The top ring of a hydro generator's welded bracket closes an oil drum, 1,084 mm outside and 15 thick, that stands under it on the shaft's axis; the top flanges of four arms, 224 wide and 12 thick, meet its rim at radius 686 with their upper faces 5 below its own, and each pushes inward with up to 47 kN. On top, at angles from an arm, it takes an oil-tight lid (sixteen M10 bolts from 11.25°, four 10 mm dowels 22.5° either side of 0° and 180°, radius 497), a cover (eight M12 bolts from 22.5°, two 10 mm pins at 0° and 180°, radius 572) and two M12 × 1.5 cable glands (241° and 244°, near radius 563). A bearing carrier 890 across is lowered through it, and the seat below is machined through it too; 50 are needed a year.

The lid's gasket needs a flat face, and welding four arms to the rim will pull the ring. I flame-cut it from S235 plate, turn it, and leave facing, drilling and tapping until the bracket has been welded and relieved.

It is 22 thick. The arm flanges then lie 5 inside both its faces, which leaves room for fillet welds, and the lid's M10 holes can be 18 deep at full diameter and still stay closed over the oil: 4 of steel is left at their edge, but only about 1.4 under the point of the 8.5 tapping drill, which must therefore run against a depth stop. The lid's dowel holes are blind as well, 15 deep. The cover's bolts lie outside the drum, so their threads run right through, as do the glands'.

The bore is 940, which leaves 25 all round the carrier and lets a cutter reach its seat. The upper rims get a 1.5 chamfer and the lower ones 0.5.

CAD program (CadQuery, mm):

```python
"""Deck."""

import math

import cadquery as cq

SMALL_EDGE = 0.5
PULL_DOWEL_D = 10
PULL_DOWEL_DEPTH = 15
DECK_R = 686
DECK_BORE_R = 470
DECK_T = 22
DECK_CHAMFER = 1.5
BOX_A = 245
TERMINALS = 18
TERMINAL_W = 5.2
TERMINAL_YS = [(k - (TERMINALS - 1) / 2) * TERMINAL_W for k in range(TERMINALS)]
GLAND_THREAD = 12
SPEED_TERMINALS = (2, 8)
DECK_GLAND_R = 563
DECK_GLAND_YS = [TERMINAL_YS[k - 1] for k in SPEED_TERMINALS]
COVER_FOOT_T = 15
COVER_BOLT_R = 572
COVER_PIN_D = 10
COVER_PIN_L = 30
COVER_WINDOW = dict(count=8, first=22.5)
LID_BOLT_R = 497
LID_HOLE_L = 18
LID_DOWEL_A = 22.5


def around(count, first=0):
    return [first + 360 * k / count for k in range(count)]


HALF_AS = around(2)
LID_BOLT_AS = around(16, 11.25)
LID_DOWEL_AS = [half + a for half in HALF_AS for a in (LID_DOWEL_A, 180 - LID_DOWEL_A)]
COVER_BOLT_AS = around(COVER_WINDOW["count"], COVER_WINDOW["first"])


def upright(angle, r=0, side=0):
    """A point r outward at the angle, and side across from there."""
    a = math.radians(angle)
    return (r * math.cos(a) - side * math.sin(a), r * math.sin(a) + side * math.cos(a))


def circle_of(angles, r):
    return [upright(a, r) for a in angles]


deck = (
    cq.Workplane("XY")
    .circle(DECK_R)
    .circle(DECK_BORE_R)
    .extrude(DECK_T)
    .faces(">Z").edges().chamfer(DECK_CHAMFER)
    .faces("<Z").edges().chamfer(SMALL_EDGE)
)
deck = (
    deck.faces(">Z").workplane(origin=(0, 0, DECK_T))
    .pushPoints(circle_of(LID_BOLT_AS, LID_BOLT_R))  # blind, as the bath lies under them
    .hole(10, LID_HOLE_L)
    .pushPoints(circle_of(LID_DOWEL_AS, LID_BOLT_R))
    .hole(PULL_DOWEL_D, PULL_DOWEL_DEPTH)
    .pushPoints(circle_of(COVER_BOLT_AS, COVER_BOLT_R))
    .hole(12)
    .pushPoints(circle_of(HALF_AS, COVER_BOLT_R))
    .hole(COVER_PIN_D, COVER_PIN_L - COVER_FOOT_T)
    .pushPoints([upright(BOX_A, DECK_GLAND_R, y) for y in DECK_GLAND_YS])  # M12 x 1.5 for the speed sensors' cables
    .hole(GLAND_THREAD)
)

result = deck
```
